- Job: the middle body of a servo motor. It holds the stator, joins the two end shields and sheds about 150 W.
- Datum: rear end, z = 0, on the axis; z runs toward the shaft end.
- Stator stack: steel, 105.2 mm across, from z = 31 to 181. It goes in from the rear. It must stay tight with the housing at 130 °C and pass 35 N m. A 3 mm round key, 30 mm long, lies at 30° on its rim.
- Front shield seats at z = 218.5, with a 109.94 mm spigot 12.3 mm long. The rear shield's spigot is 11 mm long. Both carry an O-ring.
- Each shield has four M6 screws at (33, 52) and its quarter turns, reaching 16 mm in at the front and 11.5 mm at the rear, and a 4 mm dowel at (-33, 52), 6 mm in.
- Mounting bolts, M8, at ±58.3, ±58.3 ahead of the front end need a straight tool path alongside.
- Room: 138 mm square. Washed down; air to 40 °C.
- 400 a year.

The section is the same from end to end, so I extrude it in 6063-T6 and machine only the bores and ends. 400 pieces use 87 m of profile a year.

The M8 bolts would lie under the corners of a 118 mm square, so each corner is cut back 19 mm with an R6.5 root. That leaves 6.5 mm of wall over the stator at mid-face and 6.8 mm on the diagonal.

The profile's bore is 103 mm. Boring it to 105 mm from the rear leaves a 1 mm shoulder at z = 181 that stops the stack. The fit is 0.2 mm tight; 0.07 mm remains at 130 °C. Heating to 170 °C opens the bore by 0.36 mm for assembly. The key's groove comes with the extrusion.

Both ends are bored to 110 mm for the spigots, with 15° lead-ins so the O-rings are not cut. The M6 threads are 18 mm deep.

CAD program (CadQuery, mm):

```python
"""Housing. Stator housing; z = 0 is its rear end."""

from math import cos, radians, sin, tan
import cadquery as cq

RING_LEAD_L, RING_LEAD_ANGLE = 2.3, 15  # ISO 3601-2, on bores that slide over an O-ring
PITCH = {3: 0.5, 4: 0.7, 6: 1, 8: 1.25}
TAP_DRILL = {3: 2.5, 4: 3.3, 6: 5, 8: 6.8}
DRILL_POINT = 140
BODY = 118
REBATE, REBATE_R = 19, 6.5
EDGE_R = 1
GROOVE_W, GROOVES_AT = 2, (22, 29)
TIE_M, TIE_AT = 6, (33, 52)  # one screw in each corner, all turned the same way round
TIE_THREAD = 18
DOWEL_D = 4
DOWEL_AT = (-33, 52)
DOWEL_DEPTH = 7
REAMER_ROOM = 1
FLANGE_T = 15.5
SPIGOT_D = 110  # clears the keyway, so that the O-rings lie in an unbroken bore
HOUSING_L = 218.5
BELL_X = -FLANGE_T - HOUSING_L
EXTRUDED_BORE, FRONT_SEAT_L, REAR_SEAT_L = 103, 14, 24
STATOR_LEAD_IN = 6
STACK_FRONT_X = -53
STATOR_D = 105
STATOR_PIN_D = 3
STATOR_PIN_ANGLE = 30
PIN_GROOVE_PLAY = 0.4


def polar(r, angle):
    return r * cos(radians(angle)), r * sin(radians(angle))


def spun(point, angle):
    """A point turned about the origin."""
    (c, s), (x, y) = polar(1, angle), point
    return x * c - y * s, x * s + y * c


def around(points, count, start=0):
    return [spun(p, start + 360 * k / count) for k in range(count) for p in points]


def half_section(corners):
    """A closed profile to revolve about Z, through corners (radius, z)."""
    return cq.Workplane("XZ").polyline(corners).close()


def drilled_depth(m, thread):
    return thread + 3 * PITCH[m]


def point_length(d):
    return d / 2 / tan(radians(DRILL_POINT / 2))


def blind_hole(d, depth):
    profile = half_section([(0, 0), (d / 2, 0), (d / 2, -depth), (0, -depth - point_length(d))])
    return profile.revolve(360, (0, 0, 0), (0, 1, 0))


def tapped_hole(m, thread):
    drilled = blind_hole(TAP_DRILL[m], drilled_depth(m, thread))
    return drilled.union(cq.Workplane("XY").circle(m / 2).extrude(-thread))


TIE_HOLES = around([TIE_AT], 4)
LAND = BODY / 2 - REBATE
GROOVE_CENTRES = around([(BODY / 2, side * at) for at in GROOVES_AT for side in (-1, 1)], 4)


def ring_lead_in(d, z, way):
    """The tapered mouth, as (radius, z), of a bore that runs from z toward way and slides over an O-ring."""
    return [(d / 2 + RING_LEAD_L * tan(radians(RING_LEAD_ANGLE)), z), (d / 2, z + way * RING_LEAD_L)]


STACK_SHOULDER = STACK_FRONT_X - BELL_X
HOUSING_REAR_BORE = [*ring_lead_in(SPIGOT_D, 0, 1), (SPIGOT_D / 2, REAR_SEAT_L), (STATOR_D / 2, REAR_SEAT_L + STATOR_LEAD_IN),
                     (STATOR_D / 2, STACK_SHOULDER), (EXTRUDED_BORE / 2, STACK_SHOULDER)]
HOUSING_FRONT_BORE = [*ring_lead_in(SPIGOT_D, HOUSING_L, -1), (SPIGOT_D / 2, HOUSING_L - FRONT_SEAT_L),
                      (EXTRUDED_BORE / 2, HOUSING_L - FRONT_SEAT_L)]

body = (
    cq.Workplane("XY")
    .rect(BODY, 2 * LAND)
    .extrude(HOUSING_L)
    .union(cq.Workplane("XY").rect(2 * LAND, BODY).extrude(HOUSING_L))
)
body = body.edges("|Z").filter(lambda e: max(abs(e.Center().x), abs(e.Center().y)) > LAND + 1).fillet(EDGE_R)
body = body.edges("|Z").filter(lambda e: max(abs(e.Center().x), abs(e.Center().y)) < LAND + 0.1
                               and min(abs(e.Center().x), abs(e.Center().y)) > LAND - 0.1).fillet(REBATE_R)

grooves = cq.Workplane("XY").pushPoints(GROOVE_CENTRES).circle(GROOVE_W / 2).extrude(HOUSING_L)
pin_groove = (
    cq.Workplane("XY")
    .pushPoints([polar(EXTRUDED_BORE / 2, STATOR_PIN_ANGLE)])
    .slot2D(STATOR_D - EXTRUDED_BORE + STATOR_PIN_D + 2 * PIN_GROOVE_PLAY, STATOR_PIN_D + PIN_GROOVE_PLAY,
            STATOR_PIN_ANGLE)
    .extrude(HOUSING_L)
)
bore = half_section(
    [(0, 0), *HOUSING_REAR_BORE, *reversed(HOUSING_FRONT_BORE), (0, HOUSING_L)]
).revolve(360, (0, 0, 0), (0, 1, 0))

housing = body.cut(grooves).cut(bore).cut(pin_groove)

tie_hole = tapped_hole(TIE_M, TIE_THREAD)
dowel_hole = blind_hole(DOWEL_D - 0.2, DOWEL_DEPTH + REAMER_ROOM).union(
    cq.Workplane("XY").circle(DOWEL_D / 2).extrude(-DOWEL_DEPTH)
)
for hole, places in ((tie_hole, TIE_HOLES), (dowel_hole, [DOWEL_AT])):
    for x, y in places:
        housing = housing.cut(hole.translate((x, y, HOUSING_L)))
        housing = housing.cut(hole.rotate((0, 0, 0), (1, 0, 0), 180).translate((x, y, 0)))

result = housing
```
